- Passes a small servo's motion to a camera cradle, 1:1, over 45° each way.
- Datum: servo shaft's axis; x along the shaft, from the camera's middle plane (mm).
- Shaft: 4 diameter with two flats 3 apart, level at mid-travel, ending at x 12.3, with an M2 thread in its end. The servo's own boss ends at x 9.
- Mating gear: module 1, 22 teeth to the full circle, 20° pressure angle, axis 22 ahead (toward -y), teeth from x 9.4 to 12.6. At mid-travel one of its teeth points straight at the shaft. A spring holds the teeth on one flank.
- The base plate lies 13.5 below the axis. On it lies the camera mount's floor, 1.8 thick, with a hollow of 12.45 radius about the axis from x 8.8 to 13.2.
- Torque: 80 N mm at most.
- 300 a year.

Little more than 90° of the circle ever meshes, so a sector does the work of a full gear. Travel uses 5.5 tooth pitches; eight teeth keep the mesh covered at both ends. The tip radius is 11.85 mm, which clears the hollow in the mount's floor by 0.6 mm.

The tooth force is 80 / 11 = 7.3 N. At worst it acts at the tip, 2.2 mm above a root 1.5 mm thick and 3.2 mm wide, and bends the tooth with 6 × 7.3 × 2.2 / (3.2 × 1.5²) = 13 MPa. PA12, with a strength of about 45 MPa, carries that easily, so a flat powder print is enough. The teeth are thinned for 0.4 mm of backlash between the pair, room for printing errors that the spring then takes up.

The bore follows the shaft's flats with 0.15 mm of play all round. Epoxy fills that play, since a loose fit there would undo the spring's work. A 7 mm hub runs 1.3 mm past the shaft's end and gives the M2 screw a wall to clamp.

The part in CadQuery (millimetres):

```python
"""Servo gear. About the servo's shaft. Epoxy fills the play on the shaft's flats."""

import math
import cadquery as cq

PLAY = 0.3                                    # of the bore across the shaft, half of it on each side
M2_CLEAR = 2.2
SCREW_WALL = 1.3                              # under the head of the screw in the shaft's end
MODULE, GEAR_TEETH, BACKLASH, GEAR_X = 1, 22, 0.4, (9.4, 12.6)
GEAR_TIP = MODULE * (GEAR_TEETH / 2 + 0.85)
SHAFT_END, SHAFT_FLATS = 12.3, (4, 3)                                # servo shaft with two flats


def polar(r, angle):
    return r * math.cos(math.radians(angle)), r * math.sin(math.radians(angle))


def sector(plane, teeth, facing):
    """A sector of an involute spur gear, 20 degree pressure angle, with its middle toward that angle."""
    pitch, pressure = MODULE * GEAR_TEETH / 2, math.radians(20)
    base, tip, root, step = pitch * math.cos(pressure), GEAR_TIP, pitch - 1.35 * MODULE, 360 / GEAR_TEETH
    involute = lambda r: math.tan(math.acos(base / r)) - math.acos(base / r)
    half = lambda r: math.degrees((math.pi * MODULE - BACKLASH) / 4 / pitch + involute(pitch) - involute(max(r, base)))
    middles = [facing + step * (k - (teeth - 1) / 2) for k in range(teeth)]
    radii = (base, (base + pitch) / 2, pitch, (pitch + tip) / 2, tip)
    gear = plane.moveTo(0, 0)
    for middle in middles:
        rising = [polar(r, middle - half(r)) for r in radii]
        falling = [polar(r, middle + half(r)) for r in reversed(radii)]
        gear = (
            gear.lineTo(*polar(root, middle - half(root)))
            .lineTo(*rising[0])
            .spline(rising[1:], includeCurrent=True)
            .lineTo(*falling[0])
            .spline(falling[1:], includeCurrent=True)
            .lineTo(*polar(root, middle + half(root)))
        )
    return gear.close()


def servo_shaft(plane, play, length):
    flats = plane.rect(6, SHAFT_FLATS[1] + 2 * play).extrude(length)
    return plane.circle(SHAFT_FLATS[0] / 2 + play).extrude(length).intersect(flats)


start = cq.Workplane("YZ", origin=(GEAR_X[0], 0, 0))
hub = start.circle(7 / 2).extrude(SHAFT_END + SCREW_WALL - GEAR_X[0])
screw = cq.Workplane("YZ").circle(M2_CLEAR / 2).extrude(20)

result = (
    sector(start, 8, 180)
    .extrude(GEAR_X[1] - GEAR_X[0])
    .union(hub)
    .cut(servo_shaft(start, PLAY / 2, SHAFT_END - GEAR_X[0]))
    .cut(screw)
)
```
